- Holds a hydraulic motor, with the track's sprocket on its shaft, behind the end of a side beam.
- Datum: motor axis; x forward, y up.
- Motor: SAE A flange with an 82.55 mm spigot and four M12 bolts on a 106.4 mm circle, at 45 degrees.
- Side beam: flat inner face, y −40 to +20, starting at x 159. A 60 mm square crossbeam also meets the plate, centred at x 162, y −10.
- The motor's flange face lies 45 mm inboard of the track's middle plane, and 15 mm inboard of the beam's face.
- Behind the axis, the track's guide horns sweep round at 94 mm radius.
- In the track's middle plane the sprocket is pulled 7.4 kN forward and 3.6 kN down, with 660 N·m of torque.
- Left and right are needed, 200 a year in all.

The 15 mm between flange and beam sets the thickness, so a flat S355 plate fills it and is welded along the beam's face. Its tail laps the beam by 76 mm.

At the beam's end the plate is about 78 mm deep. The forward pull acts 37.5 mm off its mid-plane: 7,400 × 37.5 = 278 N·m, or 95 MPa. The downward pull and the torque add at most 82 MPa in the plane of the plate, and direct compression 6 MPa.

The rear corners are rounded to 66 mm, which keeps the plate 14 mm inside the horns' sweep. Laser cutting gives the outline without a die. The bore is cut small, then machined to 82.6 mm to centre the spigot. It is chamfered on both faces, so one plate serves left and right.

CAD program (build123d, mm):

```python
"""Motor plate. About the motor's axis; x runs forward, y up."""

from build123d import *

END_Y, END_Z = 522, 285  # sprocket behind, idler ahead
THICK = 15
LEAD_IN = 0.8
CROSS = 60
BEAM_H = CROSS
BEAM_Z = 275
BEAM_REAR = -363
BEAM_TOP, BEAM_BOTTOM = BEAM_Z + BEAM_H / 2, BEAM_Z - BEAM_H / 2
SPIGOT_D = 82.55
FLANGE_PCD = 106.4
FLANGE_HOLE_D = 13.5
PLATE_R, PLATE_TAIL, PLATE_CORNER_R = 76, 235, 8
PLATE_BORE = SPIGOT_D + 0.05


def bore_edges(part, diameter):
    """The two end circles of a round face along z."""
    circles = [e for e in part.edges().filter_by(GeomType.CIRCLE) if abs(2 * e.radius - diameter) < 0.005]
    groups = ShapeList(circles).group_by(Axis.Z)
    return groups[0] + groups[-1]


def flange_bolts():
    return PolarLocations(FLANGE_PCD / 2, 4, 45)


top, bottom, neck = BEAM_TOP - END_Z, BEAM_BOTTOM - END_Z, BEAM_REAR + END_Y
with BuildPart() as plate:
    with BuildSketch() as outline:
        Polygon((-PLATE_R, -PLATE_R), (PLATE_R, -PLATE_R), (neck, bottom), (PLATE_TAIL, bottom), (PLATE_TAIL, top), (neck + PLATE_R / 2, top), (PLATE_R, PLATE_R), (-PLATE_R, PLATE_R), align=None)
        fillet(outline.vertices().group_by(Axis.X)[0], PLATE_R - 10)
        fillet(outline.vertices().filter_by(lambda v: v.X > PLATE_R - 1), PLATE_CORNER_R)
    extrude(amount=THICK)
    Hole(PLATE_BORE / 2)  # takes the SAE A spigot
    chamfer(bore_edges(plate, PLATE_BORE), LEAD_IN)
    with flange_bolts():
        Hole(FLANGE_HOLE_D / 2)

result = plate.part
```
